This ring presses the inner part of a pack of thin brake discs against the hub of a rotary table. Depths run backward from the last disc's rear face. The pack's other spacers are 64 mm across, and the discs must start to flex at that same edge. Six M6 screws on a 48 mm circle go into the hub, whose threads begin 3.4 mm ahead of the datum; together they carry 140 N m. A 30 mm shaft turns with the ring. Round it is a piston that does not turn, with a 68 mm pocket whose floor comes as near as 5.4 mm when the brake closes. It works in oil, and the yearly number is 1,000.

The room behind the ring decides its form: 5.4 mm, with a piston that stands still while the ring turns. A 5 mm plate leaves 0.4 mm at the closest point, and only countersunk heads fit.

C45 plate, 6 mm thick, is laser-cut to a 64 mm ring with a 31 mm bore, ground on both faces to 5 ± 0.1 mm, then drilled and countersunk. Plate rolled at 5 mm may be more than 0.4 mm over size, and the piston would then meet the ring before the brake has closed. The outside matches the pack's spacers, so each disc bends from the same edge, and it leaves 2 mm all round in the pocket.

The countersinks are 13.4 mm wide at the mouth. On the 48 mm circle that leaves 1.3 mm to the outside and 1.8 mm to the bore, and 1.6 mm of straight hole remains below the cone. Each screw's share of the torque is 140 / (6 × 0.024) = 970 N.

The part in OpenSCAD (millimetres):

```openscad
// Clamp ring.

$fn = 96;

M6 = 6;
M6_CLEAR = 6.6;
SINK = 2.24;  // head of an ISO 10642 screw, in diameters

TAIL_D = 30;
DISC_SCREWS_D = 48;
DISC_SCREWS = [30 : 60 : 330];  // angles on the bolt circle
CLAMP_D = 64;
DISC_BORE = TAIL_D + 1;
CLAMP_T = 5;

eps = 0.01;

module washer(inner, outer, thick) {
    linear_extrude(thick)
        difference() {
            circle(d = outer);
            circle(d = inner);
        }
}

// Clearance hole with a 90 degree countersink, its mouth at z = thick
module sink_hole(d, clear, thick) {
    head_r = SINK * d / 2;
    translate([0, 0, -eps])
        cylinder(d = clear, h = thick + 2 * eps);
    translate([0, 0, thick - head_r])
        cylinder(r1 = 0, r2 = head_r + eps, h = head_r + eps);
}

difference() {
    washer(DISC_BORE, CLAMP_D, CLAMP_T);
    for (a = DISC_SCREWS)
        rotate([0, 0, a])
            translate([DISC_SCREWS_D / 2, 0, 0])
                sink_hole(M6, M6_CLEAR, CLAMP_T);
}
```
